A flat motor, 85 mm across and 0.6 kg, hangs with its shaft upright below the heated chamber of a laboratory concentrator. Design the part that joins it to three pillars coming down from the chamber.

All positions are from the motor's axis:
- Motor: a centring spigot 26 mm across and 2 mm high, and four M4 threads at radius 32 mm, at 45°, 135°, 225° and 315°.
- Pillars: 7 mm hexagons with M4 threads in their lower ends, at radius 47 mm, at 0°, 120° and 240°.

The shaft carries a magnet hub that runs 1 mm below a fixed wall, so the motor must hang square and at a repeatable height. Besides the motor's weight there are the magnets' pull and a torque of 0.16 N m. The place is dry and outside the vapour. Yearly need: 1,000.

The pillars end on one side of this part and the motor's face lies on the other, so a flat sheet puts nothing but its own thickness between them. Its tolerance is small against the magnets' 1 mm gap. I cut a disc of 106 mm from 2 mm galvanised steel on the laser; in a dry place the zinc is protection enough.

The middle hole of 26.4 mm takes the motor's spigot with 0.2 mm all round and centres it. The seven screw holes are 4.5 mm, so the screws only clamp. At radius 47 mm a button head 7.6 mm across still passes the motor's side by 0.7 mm, and 3.7 mm of sheet is left outside each pillar hole.

Weight and torque are small: 0.6 × 9.81 = 5.9 N of weight, and 0.16/(3 × 0.047) = 1.1 N at each pillar from the torque.

CAD program (FreeCAD, mm):

```python
"""Motor plate."""

from math import cos, radians, sin

import FreeCAD as App
import Part
from FreeCAD import Vector

CLEAR_M4 = 4.5
PLATE_CIRCLE = 47
PLATE_D = 106
MOTOR_CIRCLE = 32
MOTOR_PLATE_T = 2


def circle_of(radius, count, start=0):
    return [(radius * cos(radians(start + 360 * k / count)), radius * sin(radians(start + 360 * k / count))) for k in range(count)]


PILLARS = circle_of(PLATE_CIRCLE, 3)

plate = Part.makeCylinder(PLATE_D / 2, MOTOR_PLATE_T)
holes = [Part.makeCylinder(13.2, MOTOR_PLATE_T + 2, Vector(0, 0, -1))]
for x, y in circle_of(MOTOR_CIRCLE, 4, 45) + PILLARS:
    holes.append(Part.makeCylinder(CLEAR_M4 / 2, MOTOR_PLATE_T + 2, Vector(x, y, -1)))
plate = plate.cut(holes)

result = plate
Part.show(result)
```
